Three small supports carry the removable chuck of a wafer stage, and each must be set in height with a key until the 300 mm wafer face runs true within 5 µm. A support sits in a turning ring 9 mm thick, 95.5 mm from the axis, and reaches across a 1 mm gap into a radial 90° vee, 7 mm wide at the chuck's face; the key comes from the ring's other side, past an encoder ring 184 mm in diameter. Each one bears 61 N, the three together locate the chuck against 100 N from the side, the chuck is wiped with isopropanol, and 180 supports are needed a year.

Height has to be set in steps of a micrometre or two, so the support is a fine screw. M8 x 0.5 moves 1.4 µm per degree, which tilts the wafer by 1.4 x 300/143 = 2.9 µm across its width. At the standard 1.25 mm pitch one degree would tilt it 7 µm, more than the 5 µm allowed. Two degrees of creep would also spoil the setting, so thread lock is wicked into the thread once the face runs true.

The tip is a 90° cone that matches the vee, so it touches both flanks at any turn of the screw, and the 45° flanks locate the chuck sideways. Of the 100 N from the side one vee can take two thirds, 67 N, against the 61 N that seats it, so the cone needs a little friction, less than 0.1, to keep it from climbing the flank; stainless steel on the chuck's anodised aluminium gives more. Its 2 mm flat end stops 1 mm short of the vee's point, so only the flanks bear. The other end lies flush with the ring and has a 2.5 mm hexagon socket, 3.5 mm deep, whose corners pass 2 mm outside the encoder ring. A hole drilled to 5.5 mm leaves room for the broach's chips.

It is turned from 303 stainless, which cuts freely and does not rust from the wiping.

The model, in FreeCAD:

```python
"""Rest button: one support about its own axis, drawn tip down; z = 0 is the ring's face toward the chuck."""

import math

import FreeCAD as App
import Part
from FreeCAD import Vector

FIT = 0.03
LEAD_IN = 0.5
VEE_W = 7
RING_T = 9
BUTTON_D = 8
BUTTON_KEY = 2.5
RING_GAP = 1
BUTTON_TIP = 2
BUTTON_SOCKET = 3.5
BUTTON_DRILLED = 5.5
BUTTON_END = -RING_GAP - (VEE_W - BUTTON_TIP) / 2
BUTTON_TURNED = [(BUTTON_TIP / 2, BUTTON_END), (BUTTON_D / 2, BUTTON_END + (BUTTON_D - BUTTON_TIP) / 2),
                 (BUTTON_D / 2, RING_T - LEAD_IN), (BUTTON_D / 2 - LEAD_IN, RING_T)]


def section(outside, bore):
    points = [Vector(x, 0, z) for x, z in outside + bore[::-1]]
    return Part.Face(Part.makePolygon(points + points[:1]))


button = section(BUTTON_TURNED, [(0, BUTTON_END), (0, RING_T)]).revolve(Vector(0, 0, 0), Vector(0, 0, 1), 360)

key_r = (BUTTON_KEY + FIT) / 2 / math.cos(math.pi / 6)
corners = [Vector(key_r * math.cos(i * math.pi / 3), key_r * math.sin(i * math.pi / 3), RING_T) for i in range(6)]
socket = Part.Face(Part.makePolygon(corners + corners[:1])).extrude(Vector(0, 0, -BUTTON_SOCKET))
button = button.cut(socket)

drilled = Part.makeCylinder(BUTTON_KEY / 2, BUTTON_DRILLED, Vector(0, 0, RING_T - BUTTON_DRILLED))
button = button.cut(drilled)

result = button.removeSplitter()
Part.show(result)
```
